We need the lower cover of a small servo, 23 × 12 mm in plan. Heights count from its underside, x from the middle.

The section above meets it at z 8 and sends down a locating lip 1.2 deep, 10.54 wide, from x −10.52 to −3, with the middle 6 of its width left out for the grommet. A Ø12 motor at x 5.15 hangs down to z 3.3, its terminals to z 1.9 at y ±3. Beside it lies a circuit board, x −10.35 to −1.4 and 9.9 wide, underside at z 3.1, with parts 0.9 high beneath it; bare metal must stay off it. A flat lead leaves at the −x end through a rubber grommet whose neck is 4.6 wide and sits from z 5.4 up to the seam; the grommet hooks 1.1 below that, inside.

Four M1.4 screws with heads 2 across and 1 high clamp the stack from below at (±10.4, ±4.9). The servo has 23 mm under its mounting face, which is 20 above this underside. Dry use, 5,000 a year.

The motor is the full width of the cover, so no closed wall fits round it. I bore 12.1 from z 3.1 upwards, clear of the can, and open a 3.4 window on each side where the wall would run out to nothing.

It is a cup milled from 6061-T6 and anodised, almost all from the open side. The floor is 0.8 thick, the side walls 0.7 and the output end 0.8. A ledge at z 2.8 lies 0.3 under the board's edge: it backs the board if that is pushed down, without touching it otherwise. The wall above the ledge takes the neighbour's lip, with a 0.3 lead-in at the mouth.

The notch for the grommet is 4.6 wide and 2.6 deep, with its upper corners chamfered so that the rubber enters easily.

Screw heads sit in corner recesses 0.7 deep. They stand 0.3 proud, which the height below the mounting face easily allows.

The model, in FreeCAD:

```python
"""Bottom case."""

import math
import FreeCAD as App
import Part
from FreeCAD import Vector

CASE_L, CASE_W, CORNER_R = 23, 12, 0.8
BOTTOM_H = 8
BOTTOM_CHAMFER = 0.3
WINDOW_W = 3.4
WINDOW_Z = 3.1
LEAD_IN = 0.3  # at the mouth and on the notch's upper corners
POCKET_R = 1.6  # upright corners of the milled pockets
SCREW_EDGE, SCREW_HOLE = 1.1, 1.5
RECESS_H, RECESS_R = 0.7, 1.25
SCREWS = [(sx * (CASE_L / 2 - SCREW_EDGE), sy * (CASE_W / 2 - SCREW_EDGE)) for sx, sy in ((1, 1), (-1, 1), (-1, -1), (1, -1))]
MOTOR_X = 5.15
COVER_BORE = 12.1
FLOOR_T, SIDE_WALL, END_WALL, CORNER_CUT = 0.8, 0.7, 0.8, 2.3
LEDGE_Z = 2.8
LEDGE_W = 0.6
GROMMET_Z = 6.7
NOTCH_W, NOTCH_H = 4.6, 2 * (BOTTOM_H - GROMMET_Z)


def rounded_polygon(corners, z=0):
    """A closed wire at height z through corners given as (x, y, radius)."""
    points = [Vector(x, y, z) for x, y, r in corners]
    arcs = []
    for i, (x, y, r) in enumerate(corners):
        p = points[i]
        a = (points[i - 1] - p).normalize()
        b = (points[(i + 1) % len(points)] - p).normalize()
        half = a.getAngle(b) / 2
        t = r / math.tan(half)
        middle = p + (a + b).normalize() * (r / math.sin(half) - r)
        arcs.append((p + a * t, middle, p + b * t))
    edges = []
    for i, (start, middle, end) in enumerate(arcs):
        edges.append(Part.Arc(start, middle, end).toShape())
        following = arcs[(i + 1) % len(arcs)][0]
        if (following - end).Length > 1e-6:
            edges.append(Part.LineSegment(end, following).toShape())
    return Part.Wire(edges)


def rounded_rectangle(x, y, length, width, r):
    dx, dy = length / 2, width / 2
    return rounded_polygon([(x - dx, y - dy, r), (x + dx, y - dy, r), (x + dx, y + dy, r), (x - dx, y + dy, r)])


def bay_outline(z, inset, end_x, end_r=POCKET_R, r=POCKET_R):
    """The electronics bay, its corners cut off beside the screws."""
    x, y = -CASE_L / 2 + END_WALL + inset, CASE_W / 2 - SIDE_WALL - inset
    cut = CORNER_CUT - inset * (2 - math.sqrt(2))
    return rounded_polygon([
        (end_x, -y, end_r), (end_x, y, end_r),
        (x + cut, y, r), (x, y - cut, r), (x, cut - y, r), (x + cut, -y, r),
    ], z)


def floor_outline(z):
    """The lowest step of the bottom case, under both the main board and the motor."""
    r = CASE_W / 2 - SIDE_WALL - LEDGE_W
    return bay_outline(z, LEDGE_W, MOTOR_X + r, r)


def prism(wire, height):
    return Part.Face(wire).extrude(Vector(0, 0, height))


bottom = prism(rounded_rectangle(0, 0, CASE_L, CASE_W, CORNER_R), BOTTOM_H)
bottom = bottom.makeChamfer(BOTTOM_CHAMFER, [e for e in bottom.Edges if e.CenterOfMass.z < 0.01])

bottom = bottom.cut(prism(floor_outline(FLOOR_T), BOTTOM_H))
bottom = bottom.cut(prism(bay_outline(LEDGE_Z, 0, MOTOR_X + POCKET_R), BOTTOM_H))
mouth_r = POCKET_R + LEAD_IN
lead_in = Part.makeLoft([
    bay_outline(BOTTOM_H - LEAD_IN, 0, MOTOR_X + POCKET_R),
    bay_outline(BOTTOM_H, -LEAD_IN, MOTOR_X + mouth_r, mouth_r, mouth_r),
], True, True)
bottom = bottom.cut(lead_in)

bottom = bottom.cut(Part.makeCylinder(COVER_BORE / 2, BOTTOM_H, Vector(MOTOR_X, 0, WINDOW_Z)))
bottom = bottom.cut(Part.makeBox(WINDOW_W, CASE_W, BOTTOM_H, Vector(MOTOR_X - WINDOW_W / 2, -CASE_W / 2, WINDOW_Z)))

notch = [
    (-NOTCH_W / 2, BOTTOM_H - NOTCH_H),
    (NOTCH_W / 2, BOTTOM_H - NOTCH_H),
    (NOTCH_W / 2, BOTTOM_H - LEAD_IN),
    (NOTCH_W / 2 + LEAD_IN, BOTTOM_H),
    (-NOTCH_W / 2 - LEAD_IN, BOTTOM_H),
    (-NOTCH_W / 2, BOTTOM_H - LEAD_IN),
]
notch_wire = Part.makePolygon([Vector(-CASE_L / 2, y, z) for y, z in notch + notch[:1]])
bottom = bottom.cut(Part.Face(notch_wire).extrude(Vector(2 * END_WALL, 0, 0)))

for x, y in SCREWS:
    recess = rounded_rectangle(x + math.copysign(RECESS_R, x), y + math.copysign(RECESS_R, y), 4 * RECESS_R, 4 * RECESS_R, RECESS_R)
    bottom = bottom.cut(prism(recess, RECESS_H))
    bottom = bottom.cut(Part.makeCylinder(SCREW_HOLE / 2, BOTTOM_H + 2, Vector(x, y, -1)))

result = bottom.removeSplitter()
Part.show(result)
```
